Two loose weights keep a clockwork toy from running away. A small rotor carries them round inside a fixed acetal drum, and they rub on its wall. Design the weight; both are the same.
- Drum: Ø15 mm bore, dry, friction about 0.25.
- Rotor: its hub is Ø7.5 mm. Two vanes, which reach 7 mm from the axis, push the weights round and leave two free gaps of 124° between them.
- Axial room: 1.5 mm between the rotor's face and a fixed cover.
- At 2,100 rpm the pair should drag with about 0.3 N mm, and much less at low speed.
- They must move freely and not jam in any position of the toy.
- 200,000 a year.

Drag comes from mass, radius and speed squared, so the weight should fill the room it has. It is a piece of a ring, 3.9 to 7.4 mm in radius and 112° long. That leaves 0.1 mm to the drum, 0.15 mm to the hub and 12° between the vanes, so it floats outward without tipping over.

In steel 1.2 mm thick it weighs 0.364 g, with its centre of mass 4.95 mm from the axis. At 2,100 rpm (220 rad/s) it is flung outward with 0.000364 × 0.00495 × 220² = 0.087 N. The vane adds to that. It pushes on the weight's rear end, 56° behind the middle and 7 mm from the axis, with 0.25 × 7.5 / 7 = 0.27 of the force on the drum, and 0.27 × sin 56° = 0.22 of that force points outward. So each weight presses with 0.087 / (1 − 0.22) = 0.112 N, and the pair drags with 2 × 0.112 × 0.25 × 7.5 = 0.42 N mm. At half speed that falls to a quarter.

That is 40% more drag than asked. Before the weight is made, its thickness must come down from the 1.2 mm drawn to 0.9 mm, which gives 0.42 × 0.9 / 1.2 = 0.32 N mm.

DC01 sheet is blanked in one stroke. Tumbling then rounds the edges, which would otherwise scrape the acetal, and the weights are zinc-plated.

The part in CadQuery (millimetres):

```python
"""Governor shoe."""

import math
import cadquery as cq

shoe_r, shoe_angle, shoe_t = (3.9, 7.4), 112, 1.2


def polar(centre, radius, angle):
    return centre[0] + radius * math.cos(math.radians(angle)), centre[1] + radius * math.sin(math.radians(angle))


def sector(inner, outer, middle, angle):
    """A piece of a ring, about the direction middle."""
    ends = (middle - angle / 2, middle + angle / 2)
    return (
        cq.Workplane("XY")
        .moveTo(*polar((0, 0), inner, ends[0]))
        .lineTo(*polar((0, 0), outer, ends[0]))
        .threePointArc(polar((0, 0), outer, middle), polar((0, 0), outer, ends[1]))
        .lineTo(*polar((0, 0), inner, ends[1]))
        .threePointArc(polar((0, 0), inner, middle), polar((0, 0), inner, ends[0]))
        .close()
    )


result = sector(*shoe_r, 0, shoe_angle).extrude(shoe_t)
```
